An outrunner motor carries its magnets inside a spinning ring, which also closes the magnetic circuit behind them. Heights are from the stator's lower face.

- Magnets: 42 in a cage 84.94 mm across, from 0 to 21 mm, bonded in.
- Above: a cap with a spigot 84.96 mm across, reaching from 24 down to 21 mm, bonded in; the cap is 88 mm across and rests on the ring's upper end with a shoulder 86.4 mm across.
- Below: a fixed housing rim at −10.4 mm; stay 1 mm clear of it. The ring should shield the windings from grit down to near that rim.
- Speed 4,050 rpm, torque 5.5 N m at peak.
- Every gram spins, and must run true.
- Outdoors, on wet grass.
- 9,000 a year.

The flux behind the magnets needs iron, which rules out aluminium. Mild steel does it cheaply and turns well. Bore, end faces and outside are turned, so that magnets and cap share one axis.

The bore is 85 mm, which leaves a few hundredths for adhesive on both cage and spigot. The outside is 88 mm, flush with the cap, so the wall behind the magnets is 1.5 mm.

The ring runs from 24 down to −9 mm. Below the magnets it carries no flux and only keeps grit out, so there the bore widens to 86.4 mm and the wall thins to 0.8 mm to save mass. A short cone joins the two bores. Spinning stresses are small: at 18 m/s the ring's own mass gives under 3 MPa. The upper edges have 0.3 mm chamfers, and paint keeps off rust.

The part in CadQuery (millimetres):

```python
"""Rotor ring. Its z = 0 lies 10 below the stator's lower face."""

import cadquery as cq

STATOR_Z = 10
BELL_D = 88
RING_BORE = 85
RING_Z = 1
RING_TOP = 34
SKIRT_BORE = 86.4
SKIRT_TOP = 8

# A profile of (radius, z) revolved about z.
profile = [
    (SKIRT_BORE / 2, RING_Z),
    (BELL_D / 2, RING_Z),
    (BELL_D / 2, RING_TOP),
    (RING_BORE / 2, RING_TOP),
    (RING_BORE / 2, STATOR_Z),
    (SKIRT_BORE / 2, SKIRT_TOP),
]

band = (
    cq.Workplane("XZ")
    .polyline(profile)
    .close()
    .revolve(360, (0, 0), (0, 1))
    .faces(">Z")
    .edges()
    .chamfer(0.3)
)

result = band
```
